- Joins a drill chuck to the knob that turns it, and runs inside two finger rings. z = 0 is the chuck's rear face.
- Chuck: 3/8-24 UNF thread from 2.5 to 16.5 mm deep, behind a 10 mm relief bore; flat seat out to 14.4 mm diameter.
- Finger rings: two, 10.00 mm bore, 10 mm long each. They must slide at least 20 mm and can't be allowed to reach the chuck.
- Knob: M8 thread from 2.5 to 16.5 mm deep, behind an 8.5 mm relief bore; its flat face needs a shoulder.
- Room: 64 mm at most from the chuck's face to the knob's face.
- The chuck joint must be tightened with a spanner.
- Load: 3 N m and 150 N push.
- Dry, indoors, damp hands.
- 10,000 a year.

Two threads, a collar and a plain shank suit cold heading from wire, with the threads rolled. The steel is 23MnB4, a bolt steel that heads well.

The M8 end is the weakest: 3 N m gives 56 MPa at its root, which is low for this steel. Both studs are 12.5 mm long and engage about 9 mm of full thread. Each has a 1.8 mm run-out at the rolling blank's diameter, which lies in the relief bore, so the shoulders seat fully.

The collar is a hexagon, 12 mm across flats and 2.5 mm long. It seats on the chuck, takes the spanner and stops the rings.

The shank is ground to 9.94 mm, for 0.06 mm of play in the rings. Its end is the knob's shoulder, 0.7 mm wide all round outside the relief bore. It is 44 mm long, so two rings keep 24 mm of travel.

CAD program (CadQuery, mm):

```python
"""Shaft. z = 0 is the face of the collar that seats on the chuck."""

import math

import cadquery as cq

MOUNT_D = 9.525
MOUNT_PITCH = 25.4 / 24
SHAFT_D, SHAFT_L = 9.94, 44
COLLAR_AF, COLLAR_L = 12, 2.5  # a hexagon for a spanner
STUD_L, RUN_OUT, STUD_CHAMFER = 12.5, 1.8, 0.8
KNOB_THREAD = 8
KNOB_PITCH = 1.25
MOUNT_BLANK, KNOB_BLANK = MOUNT_D - 0.65 * MOUNT_PITCH, KNOB_THREAD - 0.65 * KNOB_PITCH  # before the threads are rolled

end = COLLAR_L + SHAFT_L
steps = [(MOUNT_D, -STUD_L, -RUN_OUT), (MOUNT_BLANK, -RUN_OUT, 0), (SHAFT_D, COLLAR_L, end),
         (KNOB_BLANK, end, end + RUN_OUT), (KNOB_THREAD, end + RUN_OUT, end + STUD_L)]

shaft = cq.Workplane("XY").polygon(6, COLLAR_AF / math.cos(math.pi / 6)).extrude(COLLAR_L)
for d, z0, z1 in steps:
    shaft = shaft.union(cq.Workplane("XY", origin=(0, 0, z0)).circle(d / 2).extrude(z1 - z0))
shaft = shaft.faces("<Z or >Z").edges().chamfer(STUD_CHAMFER)

result = shaft
```
